- Earths the top of a sliding steel drive carrier to the bay's roof, at every insertion.
- Datum: centre of the strip's seat, on a flat steel shelf; y points rearward, the way the carrier goes in.
- The roof runs 1.6 above the shelf.
- Four pegs stand on the shelf, 1.8 across and 0.45 high, at (±21.5, -1.2) and (±9.2, 2.8). They can be flattened to 2.3.
- Room on the shelf: 53.8 along x; along y, from 6.25 in front of the datum to the shelf's rear edge, 6.4 behind it. The front limit is two ribs at x = ±18.5, only 0.2 high, so a fold may overhang them. Two dimples, 1.5 across and 0.35 high, stand at (±9.2, -6.7).
- It must touch at many points, spring back when the carrier is drawn out, and catch on nothing in either direction.
- 500,000 a year, stamped in-house.

The contact has to follow a roof only 1.6 up and recover, so I use stainless spring steel 301, 0.08 thick, off a high-speed progressive die. Nine arches, 3.5 wide at 6.15 pitch, stand 2.1 high and are pressed by 0.5.

Each arch is folded up from the rear of a flat base and runs forward over it. The closed fold leads on the way in, and the free toe is tucked under the arch, so no edge faces the roof. The toe isn't fixed: it slides on the shelf as the arch flattens.

Hard strip won't keep one wide curve, so the arch is made of three bends of 3 mm radius with flats between. The tight folds are 0.35, over four thicknesses. The pegs' 1.9 holes lie in line with the 2.65 gaps between arches, where a staking punch can reach them.

The part in CadQuery (millimetres):

```python
"""Finger strip. Nine arches, folded forward from the rear of a flat base so that they can't snag; their toes slide on the shelf."""

from math import cos, radians, sin
import cadquery as cq

SLIP = 0.1
FINGERS = 9
FINGER_PITCH = 6.15
FINGER_WIDE = 3.5
STRIP, FINGER_SPAN, FINGER_RISE, FOLD_R = 0.08, 12.2, 18, 0.35
ARCH_R = 3  # hard strip keeps no wide curve, so each arch is three bends of this radius
BASE_HALF, HEEL, TOE = 4.7, 0.1, 0.5
FINGER_XS = [(i - (FINGERS - 1) / 2) * FINGER_PITCH for i in range(FINGERS)]
FOLD_Y = FINGER_SPAN / 2 - FOLD_R - STRIP
FLANK = (FOLD_Y - (ARCH_R - FOLD_R) * sin(radians(FINGER_RISE))) / (cos(radians(FINGER_RISE)) + cos(radians(FINGER_RISE / 3)))
TENON = 1.8
STRIP_TENONS = [(way * i * FINGER_PITCH, y) for way in (-1, 1) for i, y in ((3.5, -1.2), (1.5, 2.8))]

# inner radius, turn, and the straight run that follows
BENDS = [
    (FOLD_R, 90, HEEL),
    (FOLD_R, 90 - FINGER_RISE, FLANK),
    (ARCH_R, FINGER_RISE * 2 / 3, FLANK),
    (ARCH_R, FINGER_RISE * 2 / 3, FLANK),
    (ARCH_R, FINGER_RISE * 2 / 3, FLANK),
    (FOLD_R, 90 - FINGER_RISE, HEEL),
    (FOLD_R, 90, 0),
]


def loop(skin):
    """Draws the folded outline, a skin's thickness out from the inner face."""
    wire = cq.Workplane("YZ").moveTo(-FOLD_Y, STRIP - skin).lineTo(FOLD_Y, STRIP - skin)
    heading = 0
    for r, turn, run in BENDS:
        chord = 2 * (r + skin) * sin(radians(turn / 2))
        middle = radians(heading + turn / 2)
        wire = wire.tangentArcPoint((chord * cos(middle), chord * sin(middle)))
        heading += turn
        if run:
            wire = wire.polarLine(run, heading)
    return wire.close()


half_length = FINGER_XS[-1] + FINGER_WIDE / 2
strip = loop(STRIP).extrude(half_length, both=True).cut(loop(0).extrude(half_length, both=True))

# opening between the toes and the base
toe_gap = (
    cq.Workplane("XY")
    .center(0, (TOE - FOLD_Y - BASE_HALF) / 2)
    .rect(2 * half_length, FOLD_Y - TOE - BASE_HALF)
    .extrude(STRIP)
)

# gaps between the fingers
base = cq.Workplane("XY").box(2 * half_length, 2 * BASE_HALF, STRIP, centered=(True, True, False))
gaps = (
    cq.Workplane("XY")
    .pushPoints([(x + FINGER_PITCH / 2, 0) for x in FINGER_XS[:-1]])
    .box(FINGER_PITCH - FINGER_WIDE, 2 * FINGER_SPAN, FINGER_SPAN)
    .cut(base)
)

tenon_holes = cq.Workplane("XY").pushPoints(STRIP_TENONS).circle((TENON + SLIP) / 2).extrude(STRIP)

result = strip.cut(toe_gap).cut(gaps).cut(tenon_holes)
```
